On the 20 mm shaft of a tilting gripper sit two levers that must stay 18 mm apart, so that a cylinder's rod eye, 17 mm wide and 26 mm across, can swing between them on a pin 49.5 mm from the shaft. Something has to keep that distance on the shaft. An M8 screw in the shaft's end clamps the whole stack with about 16 kN, and this part carries all of it. It turns with the shaft. 40 are made a year.

A plain sleeve does it. The length, 18 mm, is the gap itself, and leaves the rod eye 0.5 mm on each side. The bore is 20.1 mm, so the sleeve slides over the shaft and only its end faces work.

The wall is what remains to choose. An outside of 26 mm leaves end faces of 170 mm² inside the broken edges, and 16 kN puts 94 MPa on them. 6061-T6 yields at nearly three times that, so steel would only add mass to a part that swings. The rod eye's edge stays 36 mm from the shaft's middle, so the sleeve is nowhere near it.

It is turned and bored from tube. The edges are broken 0.3 mm, so that no burr keeps the levers from lying flat.

The part in FreeCAD (millimetres):

```python
"""Lever spacer."""

import FreeCAD as App
import Part
from FreeCAD import Vector

lever_gap = 18
bearing_d = 20


def turned(profile):
    """Revolves (radius, z) corners about Z."""
    points = [Vector(r, 0, z) for r, z in profile]
    half = Part.Face(Part.makePolygon(points + points[:1]))
    return half.revolve(Vector(0, 0, 0), Vector(0, 0, 1), 360)


def sleeve_profile(bore, outside, long, edge=0.3):
    a, b = bore / 2, outside / 2
    return [(a + edge, 0), (b - edge, 0), (b, edge), (b, long - edge), (b - edge, long), (a + edge, long), (a, long - edge), (a, edge)]


lever_spacer = sleeve_profile(bearing_d + 0.1, 26, lever_gap)

result = turned(lever_spacer)
Part.show(result)
```
